The front of a ladder-climbing snake robot needs a closed nose with a window for its camera. Two a year.

Datum: x runs backward along the body's centre line. The shells behind begin at x = 21.2, 56 mm round with four flats, 52 across. Two lugs reach forward from them to x = 11.5, with outer faces at y = ±21.5 and an M2.5 insert in each at x = 16. The lug at +y is 9 mm wide, the other 13. The nose must go on one way only.

The lens is on the centre line, 14 mm across, with its front at x = −1.45. It must not touch the nose, since the camera gives off 1.2 W. The window is bought: glass, 16 mm across, 1 mm thick.

The nose meets rungs and floors first, and the first joint can press its tip on a rung with 43 N. Students take it off often, with a hex key.

A rung should slide off the nose wherever it touches, so the outside is a ball of 28 mm radius about x = 21, with the body's four flats carried on. I print it in ABS, standing on its rim, so that supports stay inside and the dome comes out smooth.

The wall is 1.6 mm. On the two screwed sides it is filled in to y = ±21.5, which gives flat pads for the lugs. Counterbores sink the M2.5 heads below the flats and leave 1.9 mm under them.

Two ribs on the +y pad stand 9.4 mm apart. The 9 mm lug passes between them and the 13 mm one doesn't, which keys the nose.

The glass is glued into a 16.4 mm pocket, on a 1.6 mm floor with a 13 mm opening. It sits about 0.4 mm behind the pocket's rim, so the rim takes the knocks. The floor ends 1.35 mm before the lens.

The model, in build123d:

```python
"""Head cap."""

from build123d import *

LINK = 70
BODY_D = 56
FLATS = 52
WALL = 1.6
FIT = 0.2  # on each side of the glass and of the narrow lug
LEAD_IN = 0.5
M25_CLEAR = 2.9
M25_SINK = 5.2
HEAD_SEAM = 21
LUG_X = 16
LUG_L = 9
LUG_OUT = 21.5
CAP_SEAT = 23.4
KEY_W = 9
KEY_RIB = (1.8, 3)
WINDOW_D = 16
WINDOW_X = -4.4
APERTURE = 13
LOW = (Align.CENTER, Align.CENTER, Align.MIN)
HIGH = (Align.CENTER, Align.CENTER, Align.MAX)


def dome(x, inset, way):
    """Half a ball with the body's flats, closing the body at x toward the head (-1) or the tail (1)."""
    with BuildPart() as ball:
        with BuildSketch(Plane.XY):
            with Locations((x, 0)):
                Circle(BODY_D / 2 - inset)
                Rectangle(BODY_D, BODY_D, align=(Align.MIN if way > 0 else Align.MAX, Align.MIN), mode=Mode.INTERSECT)
        revolve(axis=Axis.X)
        with Locations((x, 0, 0)):
            Box(2 * BODY_D, FLATS - 2 * inset, FLATS - 2 * inset, mode=Mode.INTERSECT)
    return ball.part


with BuildPart() as cap:
    add(dome(HEAD_SEAM, 0, -1))
    with BuildPart(mode=Mode.SUBTRACT):
        add(dome(HEAD_SEAM, WALL, -1))
        Box(2 * LINK, 2 * LUG_OUT, BODY_D, mode=Mode.INTERSECT)  # pads on which the shells' lugs bear
        with Locations(*[(HEAD_SEAM - LUG_L / 2, LUG_OUT, way * (KEY_W / 2 + FIT + KEY_RIB[0] / 2)) for way in (-1, 1)]):  # ribs that key it
            Box(LUG_L - 2 * LEAD_IN, 2 * KEY_RIB[1], KEY_RIB[0], mode=Mode.SUBTRACT)
        with Locations((WINDOW_X + WALL, 0, 0)):  # floor under the window
            Box(BODY_D, BODY_D, BODY_D, align=(Align.MAX, Align.CENTER, Align.CENTER), mode=Mode.SUBTRACT)
    with Locations(Plane.YZ.offset(WINDOW_X)):
        Cylinder(WINDOW_D / 2 + FIT, BODY_D, align=HIGH, mode=Mode.SUBTRACT)
        Cylinder(APERTURE / 2, 4 * WALL, mode=Mode.SUBTRACT)
    with Locations(*[turn * Pos(LUG_X, 0, CAP_SEAT) for turn in (Rot(90, 0, 0), Rot(-90, 0, 0))]):
        Cylinder(M25_SINK / 2, BODY_D, align=LOW, mode=Mode.SUBTRACT)
        Cylinder(M25_CLEAR / 2, 4 * WALL, mode=Mode.SUBTRACT)

result = cap.part
```
